Each solar paddle of a satellite has a tubular spar. When the paddle is folded, the spar's outer end lies on a rest and is tied down there. Lengths count outward from the end of the spar.
- Spar: aluminium tube, 20 mm outside, 17 mm inside, ending flush with the panel.
- Rest: a flat felt pad that begins 45 mm out and ends 75 mm out.
- Tie: a 2 mm cord at 300 N crosses about 47 mm out, 7 degrees off square to the spar. It pulls the end onto the rest with about 370 N, and must stay in place until it is cut, then fall away.
- Every gram here slows the paddle's opening.
- Four per satellite, eight a year.

The end has to bridge 45 mm from panel to rest, then offer a round seat and a place for the cord. All of that is round, so it is one turned piece in 6061-T6.

A plug 20 mm long is bonded into the spar, with 0.12 mm a side for glue. Next comes a 24 mm body, 45 mm long, whose shoulder butts against the spar's end. The last 19 mm are 21 mm across. They start with a groove 3.5 mm wide and 16 mm in diameter for the cord, and the rest lies on the felt right beside it, so the pull bends the spar very little. The cord bears on the groove's edges: where it leaves the groove, some 10 mm to each side, its slant has carried it 1.2 mm along the spar, and the groove leaves it only 0.75 mm. Sharp edges could chafe it through before it is cut, so both are rounded to a 0.5 mm radius.

If the pad carried nothing, 370 N at 47 mm would still give only about 41 MPa in the plug. A 9 mm bore therefore runs right through to save weight, and leaves 3.5 mm of wall under the groove.

The model, in FreeCAD:

```python
"""Spar tip."""

import FreeCAD as App
import Part
from FreeCAD import Vector

LEAD_IN = 0.5
TUBE_PLAY = 0.12  # glue line a side on drawn tube; each seat is turned to suit its own tube
SPAR_D, SPAR_T = 20, 1.5
TIP_D, TIP_L, TIP_END_D, TIP_END_L, TIP_BORE, TIP_PLUG = 24, 45, 21, 19, 9, 20
TIP_GROOVE_D, TIP_GROOVE_W, TIP_GROOVE_EDGE = 16, 3.5, 0.5  # for the tie-down cord, which bears on the rounded edges


def turned(points):
    outline = [Vector(x, 0, z) for x, z in points]
    face = Part.Face(Part.makePolygon(outline + outline[:1]))
    return face.revolve(Vector(0, 0, 0), Vector(0, 0, 1), 360)


SPAR_PLUG_R = SPAR_D / 2 - SPAR_T - TUBE_PLAY

r, end, top, neck, lip = TIP_D / 2, TIP_END_D / 2, TIP_L + TIP_END_L, TIP_GROOVE_D / 2, TIP_L + TIP_GROOVE_W

tip = turned([(TIP_BORE / 2, -TIP_PLUG), (SPAR_PLUG_R - 1, -TIP_PLUG), (SPAR_PLUG_R, 1 - TIP_PLUG), (SPAR_PLUG_R, 0), (r, 0), (r, TIP_L - 1.5), (end, TIP_L), (neck, TIP_L), (neck, lip), (end, lip),
              (end, top - LEAD_IN), (end - LEAD_IN, top), (TIP_BORE / 2, top)])

groove_edges = [e for e in tip.Edges
                if isinstance(e.Curve, Part.Circle)
                and abs(e.Curve.Radius - end) < 1e-4
                and min(abs(e.Curve.Center.z - TIP_L), abs(e.Curve.Center.z - lip)) < 1e-4]
result = tip.makeFillet(TIP_GROOVE_EDGE, groove_edges)
Part.show(result)
```
